Two sealed lead-acid batteries ride at the front of an indoor cart, and they need a floor. Build 200 a year. x runs from the cart's centre, y rearward from the front pipe's axis.

- Batteries: 23.5 kg each, base 272 × 168 mm, centred at x ±156, y 109. They must not slide, and are lifted out by hand.
- Support: 28 mm pipes along x at y 0 and 255, tops level. The rear pipe has M5 nuts at x ±175.
- Screw heads, 12 mm across and 4.3 high, stand on the front pipe at x ±20, ±150 and ±260, and on the rear pipe at x ±260.
- Clamps rise from the rear pipe at x ±225, 37 mm wide and 34 deep. Clamps at the front leave 635 mm free between them.
- Four cables come up near x 115, y 219; the largest connector is 26 mm across.

Expect 5 to 40 °C and the odd trace of acid.

HDPE resists battery acid and needs no coating. Routing makes every pocket and cut-out without a mould. The sheet is 16 mm thick, 630 wide and 278 deep.

Each battery stands in a 274 × 170 mm well, 4 mm deep, with 1 mm of play all round. That stops it sliding but costs only 4 mm of extra lift. The 12 mm left under it spans 255 mm between pipes; 461 N gives about 1.1 MPa and at most 2 mm of sag, before creep.

Eight 14 mm pockets, 5 mm deep, clear the screw heads underneath. Two rear notches clear the clamps by at least 4.5 mm. The cable slot is 76 × 32 mm, so the 26 mm connector passes.

The plastic grows with heat, so the two M5 screws tighten on 8 mm steel sleeves in 10.5 mm holes. The counterbores are 18.5 mm wide for the sleeves' 16 mm flanges, and the floor can slide under them.

The model, in FreeCAD:

```python
"""Battery floor."""

import FreeCAD as App
import Part
from FreeCAD import Vector

BOTH = (1, -1)
HOOP_Y = 255
BRIDGE_X = 225  # the bridges are the two clamps that rise from the rear pipe
PIPE_NUT_X = 175  # near the bridges, where the pipes bend least
FLOOR_T = 16
BRIDGE_NOTCH = (46, 70)
NOTCH_R = 8
FLOOR_HALF, FLOOR_FRONT, FLOOR_REAR, FLOOR_POCKET_D = 315, -10, 268, 14
FLOOR_POCKET_DEEP, WELL, WELL_DEEP = 5, (274, 170, 6), 4  # room for screw heads; the wells that the batteries stand in
FLOOR_SLOT = (115, 219, 76, 32, 10)  # x, y, length, width and corner radius of the cable way
DECK_SLEEVE_D = 8
DECK_SLEEVE_LENGTH = 14
DECK_SLEEVE_FLANGE = 16
DECK_PLAY = 2.5
SLIP_HOLE, SINK_D = DECK_SLEEVE_D + DECK_PLAY, DECK_SLEEVE_FLANGE + DECK_PLAY
MEMBER_X = 260
APRON_BOLT_X, SCANNER_BOLT_X = 150, 20
NOSE_BOLT_X = [s * x for x in (SCANNER_BOLT_X, APRON_BOLT_X, MEMBER_X) for s in BOTH]
BATTERY_X = 156
BATTERY_Y = 109


def drill(d, depth, *places):
    """Holes from each place down its z axis."""
    return [Part.makeCylinder(d / 2, depth, Vector(x, y, z - depth)) for x, y, z in places]


def rounded(bottom, top, width, height, radius, *centres):
    blocks = []
    for x, y in centres:
        block = Part.makeBox(width, height, top - bottom, Vector(x - width / 2, y - height / 2, bottom))
        uprights = [e for e in block.Edges if e.BoundBox.ZLength > (top - bottom) / 2]
        blocks.append(block.makeFillet(radius, uprights))
    return blocks


def counterbores(points, top):
    places = [(x, y, top) for x, y in points]
    return drill(SLIP_HOLE, top, *places) + drill(SINK_D, top - DECK_SLEEVE_LENGTH, *places)


FLOOR_SCREWS_XY = [(s * PIPE_NUT_X, HOOP_Y) for s in BOTH]
WELLS_XY = [(s * BATTERY_X, BATTERY_Y) for s in BOTH]
FLOOR_POCKETS_XY = [(x, 0) for x in NOSE_BOLT_X] + [(s * MEMBER_X, HOOP_Y) for s in BOTH]


def floor_outline():
    floor = rounded(0, FLOOR_T, 2 * FLOOR_HALF, FLOOR_REAR - FLOOR_FRONT, 6, (0, (FLOOR_FRONT + FLOOR_REAR) / 2))[0]
    notches = rounded(0, FLOOR_T, *BRIDGE_NOTCH, NOTCH_R, *[(s * BRIDGE_X, FLOOR_REAR) for s in BOTH])
    slot = rounded(0, FLOOR_T, *FLOOR_SLOT[2:], FLOOR_SLOT[:2])
    return floor.cut(notches + slot)


floor = floor_outline()
floor = floor.cut(drill(FLOOR_POCKET_D, FLOOR_POCKET_DEEP, *[(x, y, FLOOR_POCKET_DEEP) for x, y in FLOOR_POCKETS_XY]))
floor = floor.cut(rounded(FLOOR_T - WELL_DEEP, FLOOR_T, *WELL, *WELLS_XY))
floor = floor.cut(counterbores(FLOOR_SCREWS_XY, FLOOR_T))

result = floor
Part.show(result)
```
